Please design the inner cover of a robot's gesturing arm, the side that faces the body. Take the shoulder axis as datum, with x toward the arm's tip.

The outer cover is a hollow cap: a 60 mm radius round the axis, a 35 mm radius round x = 310, and straight tangents. Styling wants a narrow border showing all round it. A metal strip inside carries the arm's loads and lies against this piece. The shoulder's hub, 35 mm across and 5 thick, passes through and ends flush with the strip's face. Threaded M4 bosses in the cap stand at x = -36, 70, 190 and 300.

The robot's body passes 4 mm from the inner face as the arm swings. Visitors will knock and touch it. We need 400 a year.

Since the metal strip takes the loads, this can be a plain plastic plate. ABS stands knocks and takes paint well. I make it 5 mm thick, level with the hub.

Its outline is the cap's, grown by 6 mm: radii of 66 and 41 mm on the same centres. That gives the visible border. A 35.2 mm hole clears the hub.

With the body only 4 mm away, no screw head may stand proud. Four M4 countersunk screws enter from the inner face. Their sinks are 9 mm across and 2.25 mm deep, which leaves 2.75 mm of plate under them.

Everything is cut from flat sheet on a router, sinks included, and all but one rounded edge from one side. A mould would add nothing to so plain a shape at this number.

The rim stands 6 mm outside the cap on a swinging arm, so visitors' hands will meet its two outer edges. Left square from the router, they would be sharp, so both are rounded to a 1 mm radius all round. The edge on the strip's side needs a second pass, with the plate turned over.

CAD program (CadQuery, mm):

```python
"""Arm plate."""

import math
import cadquery as cq

ARM_LENGTH, ARM_TOP_R, ARM_TIP_R = 310, 60, 35  # the arms swing 4 clear of the formed shell
ARM_PLATE_T = 5
ARM_RIM = 6
RIM_EDGE_R = 1  # visitors' hands meet the rim
ARM_SCREWS = (-36, 70, 190, 300)


class Shoulder:
    hub_d = 35


CLEAR = {3: 3.4, 4: 4.5, 5: 5.5, 6: 6.6, 8: 9, 10: 11}


def polar(r, angle):
    return r * math.cos(math.radians(angle)), r * math.sin(math.radians(angle))


def tapered(top_r, tip_r, length):
    """Two rounds on the x axis, and their tangents."""
    lean = math.degrees(math.acos((top_r - tip_r) / length))
    top_x, top_y = polar(top_r, lean)
    tip_x, tip_y = polar(tip_r, lean)
    return (
        cq.Workplane("XY")
        .moveTo(top_x, top_y)
        .threePointArc((-top_r, 0), (top_x, -top_y))
        .lineTo(length + tip_x, -tip_y)
        .threePointArc((length + tip_r, 0), (length + tip_x, tip_y))
        .close()
    )


def paddle(grow):
    """The arm cap's outline, grown by so much."""
    return tapered(ARM_TOP_R + grow, ARM_TIP_R + grow, ARM_LENGTH)


ARM_SPOTS = [(x, 0) for x in ARM_SCREWS]
HUB_HOLE, COUNTERSINK = Shoulder.hub_d + 0.2, 9

result = (
    paddle(ARM_RIM)
    .extrude(-ARM_PLATE_T)
    .faces("|Z")
    .edges()
    .fillet(RIM_EDGE_R)
    .faces(">Z")
    .workplane(origin=(0, 0, 0))
    .hole(HUB_HOLE)
    .faces("<Z")
    .workplane(origin=(0, 0, -ARM_PLATE_T))
    .pushPoints(ARM_SPOTS)
    .cskHole(CLEAR[4], COUNTERSINK, 90)
)
```
